A cross-shaped box of welded sheet stiffens the top of a vibration isolation table. Where its arms meet, two upright webs carry the long arms' walls across the middle. Design the web.

- Positions run from the web's middle, heights from the box's underside.
- The long arms' 2 mm walls begin at ±175 mm, in line with the web.
- A short arm's side walls butt against the outer face, and two ribs against the inner face. Both lie between 158 and 160 mm either side of the middle.
- The floor, a sheet 316 mm wide and 1.5 mm thick, runs through under the web in one piece.
- The top plate lies at 150 mm. A screw rail of 140 x 20 x 6 mm is welded to the inner face, right under it.
- The box has one vent, in its middle cell. Air from the arms must reach it.
- Shear: 0.61 kN per web, from a 250 kg load shared by both ends and two webs.
- Yearly need: 200.

This web continues the long arms' walls, so it is the same 2 mm sheet, in S235, and butts against them edge to edge. It is laser cut flat, 350 x 150 mm, and painted with the welded box.

A notch 316 mm wide and 1.5 mm high in the lower edge lets the floor run through uncut. Beside it, 17 mm at each end reaches down to the box's underside, like the walls that follow. The ends also stand 15 mm beyond the short arm's walls, which leaves room for the weld in that corner.

Two holes of 80 mm, 140 mm apart, let air from the short arm reach the vent. They also save 2 × 5,027 mm² × 2 mm of steel, or 0.16 kg. The weakest section is through a hole, where 68.5 mm of height is left: 610 N / (68.5 × 2 mm²) = 4.5 MPa. Above each hole 35 mm remains, enough for the rail and its weld.

The part in build123d (millimetres):

```python
"""Box web, drawn lying flat: y runs up the web from its mid-height, 75 above the box's underside."""

from build123d import *

BOX_ARM = 320
BOX_H = 150
BOX_WEB_L = 350  # the webs begin the long arms' walls, which keeps those within the brake's reach
BOX_WALL = 2
BOX_FLOOR_T = 1.5
BOX_INSIDE = BOX_ARM - 2 * BOX_WALL
BOX_RIB_HOLE = 80
BOX_RIB_HOLE_PITCH = 140
length = BOX_WEB_L

with BuildPart() as partition:
    with BuildSketch():
        Rectangle(length, BOX_H)
        with Locations((0, -BOX_H / 2)):
            Rectangle(BOX_INSIDE, 2 * BOX_FLOOR_T, mode=Mode.SUBTRACT)
        with GridLocations(BOX_RIB_HOLE_PITCH, 0, 2, 1):
            Circle(BOX_RIB_HOLE / 2, mode=Mode.SUBTRACT)
    extrude(amount=BOX_WALL)

result = partition.part
```
